The painted steel base of a power cabinet needs one point where the site's electrician bolts on an earth lug.

- The point sits on the front face of a 4 mm steel tie inside the base. x is measured from the base's left side, z from the room floor; the tie reaches from z 10 to 127.
- Free room on the tie runs from x 1114, beside two bolt holes, to x 1164, where a side member stands. Forks pass up to x 1092 and must not strike it.
- The lug is held by an M10 bolt from the front. The tie is not drilled behind it.
- Contact must stay bare metal and free of rust for the cabinet's life, though the base around it is powder coated.
- The cables' own earths go to a separate bar; this point bonds the base.
- 40 are needed a year.

A thread cut straight into the 4 mm tie would have 4 / 1.5 = 2.7 turns, too few for an M10 that is tightened on site. A pad 10 mm thick gives 6.7 turns.

It is a piece of 304 flat bar, 25 x 10 mm, sawn 45 long, tapped M10 through its middle and tumbled to take off the burrs. Flat bar already has the width and thickness, so only the cut and the thread are left to make.

Stainless steel needs no coat. The pad is welded to the tie and masked while the base is powder coated, so the lug meets bare metal that doesn't rust. Mild steel left bare would rust, and paint would insulate it.

At 25 mm wide it fits between the bolt holes and the side member and stays out of the forks' way. The tie closes the back of the thread, so the bolt may enter by 10 mm at most.

The part in build123d (millimetres):

```python
"""Earth pad. A bare stainless pad, tapped M10 for the site's earth lug.

The origin is the middle of its back, which lies on the tie's front face at x 1134, z 58 of the base; y runs to the rear.
"""

from build123d import *

EARTH_PAD_W = 25
EARTH_PAD_H = 45
EARTH_PAD_T = 10
CUT = Mode.SUBTRACT


def plane_at(axis, at):
    return {"x": Plane.YZ.offset(at), "y": Plane.XZ.offset(-at), "z": Plane.XY.offset(at)}[axis]


def pull(sketch, axis, start, end, mode):
    extrude(sketch, amount=end - start, dir=tuple(float(axis == a) for a in "xyz"), mode=mode)


def pads(axis, start, end, size, at=((0, 0),), r=0, mode=Mode.ADD):
    with BuildSketch(plane_at(axis, start)) as sketch:
        with Locations(*at):
            if r:
                RectangleRounded(*size, r)
            else:
                Rectangle(*size)
    pull(sketch.sketch, axis, start, end, mode)


def bosses(axis, start, end, d, at=((0, 0),), mode=Mode.ADD):
    with BuildSketch(plane_at(axis, start)) as sketch:
        with Locations(*at):
            Circle(d / 2)
    pull(sketch.sketch, axis, start, end, mode)


def holes(axis, start, end, d, at=((0, 0),)):
    bosses(axis, start, end, d, at, CUT)


with BuildPart() as pad:
    pads("y", -EARTH_PAD_T, 0, (EARTH_PAD_W, EARTH_PAD_H))
    holes("y", -EARTH_PAD_T, 0, 10)

result = pad.part
```
